- Hinges one leg of a paper punch's lever on its bracket, and carries a return spring. It is never taken out again.
- Datum: outer face of the leg's first cheek, measured along the pin.
- Cheeks: 0 to 1.5 mm and 20.5 to 22 mm, with 4.7 mm holes.
- Bracket walls: 2 to 3.9 mm and 18.1 to 20 mm, with notches 4.8 mm high. The pin turns and slides a little in them.
- Spring: 5.8 mm bore, between the walls.
- Load: 435 N across the pin, shared by the two sides.
- 400,000 a year; both ends are in sight, in dry rooms.

Cheeks and bracket walls lie close together, so the load has only a short arm to bend the pin. Bending still governs: it is 218 N x 2.2 mm = 480 N mm, about 53 MPa in a 4.5 mm shank, against about 14 MPa in shear. Soft C10C carries that easily, and it lets the pin be its own fastener.

The pin is a semi-tubular rivet, cold-headed from wire and nickel-plated. The head is 5.5 mm across and 1.5 mm high. The tail has a 3.3 mm bore, which leaves a tube wall of 0.6 mm that rolls outward over the far cheek to 5.5 mm. A solid tail would need far more force, and the thin cheek would have to bear it. The bore goes only 1 mm into the leg's width, so it ends inside the cheek and the shank is solid where it bears on the bracket.

The part in CadQuery (millimetres):

```python
"""Pivot pin. A semi-tubular rivet along z, with its head under z = 0. Its tail is rolled over the far cheek after fitting"""

import cadquery as cq

HEAD_D = 5.5
HEAD_H = 1.5
HEAD_R = 0.4
PIVOT_D = 4.5
HOLLOW_D, HOLLOW_IN, FLARE_H = 3.3, 1, 0.7  # the pivot pin's tubular tail
LEG_W = 22
flared = True

tail_d = HEAD_D if flared else PIVOT_D
tail_h = FLARE_H * (HEAD_D ** 2 - HOLLOW_D ** 2) / (tail_d ** 2 - HOLLOW_D ** 2)
pin = (
    cq.Workplane("XY", origin=(0, 0, -HEAD_H))
    .circle(HEAD_D / 2)
    .extrude(HEAD_H)
    .faces("<Z")
    .edges()
    .fillet(HEAD_R)
    .faces(">Z")
    .workplane()
    .circle(PIVOT_D / 2)
    .extrude(LEG_W)
    .faces(">Z")
    .workplane()
    .circle(tail_d / 2)
    .extrude(tail_h)
    .faces(">Z")
    .workplane()
    .hole(HOLLOW_D, tail_h + HOLLOW_IN)
)
if flared:
    pin = pin.faces(">Z").edges().fillet(HEAD_R)

result = pin
```
